This cover closes the AA battery bay in the back of a waterproof handset and must press evenly on a sponge gasket of 58 x 120 mm outside and 4 mm width. About the bay's centre, four M3 threaded inserts sit in 8 mm collars, 33.5 mm to each side and 64.5 mm to each end; the collars' tops lie 4 mm below the handset's back, which is 92 mm wide and must stay smooth in the hand. It is opened often, in sun and salt spray, and 1,000 are needed a year.

A flat plate can do all of this, so it needs no mould: I cut it by laser from 4 mm ASA sheet, which stands sun. Resting on the collars, that thickness brings it flush with the handset's back.

The plate is 60 x 122 mm, 1 mm beyond the gasket all round. A rounded ear 11 mm wide grows from the middle of each side to reach its screw, which puts the screws outside the seal; the holes then need no sealing of their own. Over the ears the door measures 78 x 140 mm, within the handset's width.

With a screw on each side, no point of the gasket is more than about 40 mm from one, so the thick plate presses it evenly. The four 3.4 mm holes are countersunk to 7 mm in a jig, so no screw head stands out under the hand.

The part in FreeCAD (millimetres):

```python
"""Battery door. The bay's centre lies at x = 0, y = -33; the outer face is at z = 0, and z runs into the handset."""

import FreeCAD as App
import Part
from FreeCAD import Vector


def axial(points, z, **hole):
    """Holes that enter a face at z; depth is that of the full diameter."""
    return [dict(at=Vector(x, y, z), **hole) for x, y in points]


BAY_Y = -33
BAY = (50, 112)
BAY_LAND = 4
DOOR_T = 4
DOOR_EAR = 11
DOOR_SPANS = (67, 129)
DOOR_BOLTS = [(u * DOOR_SPANS[0] / 2, BAY_Y + v * DOOR_SPANS[1] / 2) for u, v in ((1, 0), (0, 1), (-1, 0), (0, -1))]
DOOR_HOLES = axial(DOOR_BOLTS, 0, d=3.4, depth=DOOR_T + 1, countersink=7)


def drilled(holes):
    """What drills and countersinks take away."""
    cuts = []
    for h in holes:
        r, depth = h["d"] / 2, h["depth"]
        sink = h["countersink"] / 2 - r
        cone = Part.makeCone(h["countersink"] / 2 + 1, r, sink + 1, h["at"] - Vector(0, 0, 1))
        drill = Part.makeCylinder(r, depth - sink, h["at"] + Vector(0, 0, sink))
        cuts.append(cone.fuse(drill))
    return cuts


def slot(span, width):
    """A face along X with round ends, their centres span apart."""
    x, r = span / 2, width / 2
    return Part.Face(Part.Wire([
        Part.LineSegment(Vector(-x, -r, 0), Vector(x, -r, 0)).toShape(),
        Part.Arc(Vector(x, -r, 0), Vector(x + r, 0, 0), Vector(x, r, 0)).toShape(),
        Part.LineSegment(Vector(x, r, 0), Vector(-x, r, 0)).toShape(),
        Part.Arc(Vector(-x, r, 0), Vector(-x - r, 0, 0), Vector(-x, -r, 0)).toShape(),
    ]))


def door_blank():
    """The battery door, with an ear for each screw."""
    rim = BAY_LAND + 1
    width, length = BAY[0] + 2 * rim, BAY[1] + 2 * rim
    plate = Part.makeBox(width, length, DOOR_T, Vector(-width / 2, -length / 2, 0))
    corners = [e for e in plate.Edges if abs(e.CenterOfMass.z - DOOR_T / 2) < 1e-6]
    plate = plate.makeFillet(2 + rim, corners)
    ears = []
    for span, turn in zip(DOOR_SPANS, (0, 90)):
        ear = slot(span, DOOR_EAR).extrude(Vector(0, 0, DOOR_T))
        ears.append(ear.rotated(Vector(0, 0, 0), Vector(0, 0, 1), turn))
    return plate.multiFuse(ears).removeSplitter().translated(Vector(0, BAY_Y, 0))


door = door_blank()
for hole in drilled(DOOR_HOLES):
    door = door.cut(hole)

result = door
Part.show(result)
```
